One side of a belt hoist needs its bearing plate. Measure from the hoist's turn axis, y across, z up; the inner face lies at x −122, where the drums turn close by.

- Above: a plate with its underside at z −10 and M5 threads at x −128, y ±81.
- Below: a sheet floor, top at z −112, with 4.5 mm holes at x −128, y ±45.
- Drum shaft at y −32, z −60, in a sealed 6201 bearing (32 outside, 10 wide). Its 12 mm end runs on to x −146, where a hand crank must reach it.
- Two fixed roller axles at y ±105, z −34, with 8 mm ends that reach 8 mm past the inner face.

A round shell of 178 mm inside radius encloses it all. This side takes half of an 800 N belt pull. Yearly need: 300.

Three axes must lie true to each other, so bearing seat and axle seats are cut in one set-up, in a 12 mm 6061-T6 plate.

The bearing sits in a 32 mm seat 10.1 mm deep from the inner face. The 1.9 mm that is left, bored 27, holds its outer ring and lets the shaft's end through to the crank. The axles' holes are blind, reamed 8 mm deep, so the plate also stops the axles endwise.

The outline is a T. Its arms reach y ±115, where the outer corner lies at √(134² + 115²) = 176.6 mm, just inside the shell. They are 38 mm high, and long M5 screws pass up through them from below. The stem, 120 mm wide, runs down to the floor, whose M4 screws find threads in its foot.

A window beside the bearing takes out about 95 g.

The model, in CadQuery:

```python
"""Front cheek."""

import cadquery as cq

PANEL = 3
SHELL_Z = (-115, -2)
HOIST_PLATE_Z, CHEEK_X, CHEEK_T = -10, 122, 12
DRUM_Y = -32
DRUM_Z = -60
GUIDE_Y = 105
GUIDE_Z = -34
PITCH = {4: 0.7}
CLEAR = {5: 5.5}
BEARINGS = {6201: (12, 32, 10)}
CHEEK_SCREW_GRIP = 38  # from under the head to the thread
HOIST_FLOOR_SCREW_LENGTH = 10

sole, shoulder = SHELL_Z[0] + PANEL, HOIST_PLATE_Z - CHEEK_SCREW_GRIP
middle_x = -(CHEEK_X + CHEEK_T / 2)

inner = cq.Workplane("YZ", origin=(-CHEEK_X, 0, 0))
top = cq.Workplane("XY", origin=(middle_x, 0, HOIST_PLATE_Z))
bottom = cq.Workplane("XY", origin=(middle_x, 0, sole))

cheek = (
    inner.polyline([
        (GUIDE_Y + 10, HOIST_PLATE_Z),
        (GUIDE_Y + 10, shoulder),
        (60, shoulder),
        (60, sole),
        (-60, sole),
        (-60, shoulder),
        (-GUIDE_Y - 10, shoulder),
        (-GUIDE_Y - 10, HOIST_PLATE_Z),
    ])
    .close()
    .extrude(-CHEEK_T)
    .edges("|X").edges(">>Z[1]").fillet(6)
    .edges("|X").edges("<Z").fillet(4)
)

# Window
low, high = sole + 20, HOIST_PLATE_Z - 14
window = (
    cq.Workplane("XY")
    .box(CHEEK_T, 46 - 2, high - low)
    .edges("|X").fillet(8)
    .translate((middle_x, (2 + 46) / 2, (low + high) / 2))
)
cheek = cheek.cut(window)

# Drum bearing
drum = inner.center(DRUM_Y, DRUM_Z)
cheek = cheek.cut(drum.circle(32 / 2).extrude(-(BEARINGS[6201][2] + 0.1)))
cheek = cheek.cut(drum.circle(27 / 2).extrude(-CHEEK_T))

# Guide holes
for d, deep in ((7.8, 9), (8, 8)):  # drilled, reamed
    cheek = cheek.cut(
        inner.pushPoints([(-GUIDE_Y, GUIDE_Z), (GUIDE_Y, GUIDE_Z)]).circle(d / 2).extrude(-deep)
    )

# Clearance holes for the cheek screws
cheek = cheek.cut(
    top.pushPoints([(0, -81), (0, 81)]).circle(CLEAR[5] / 2).extrude(-CHEEK_SCREW_GRIP)
)

# Threads at the major diameter; a blind one runs 2 pitches past the screw, and its drill 3 pitches more.
thread = HOIST_FLOOR_SCREW_LENGTH + 2 * PITCH[4] - PANEL
for d, deep in ((4, thread), (3.3, thread + 3 * PITCH[4])):
    cheek = cheek.cut(bottom.pushPoints([(0, -45), (0, 45)]).circle(d / 2).extrude(deep))

result = cheek
```
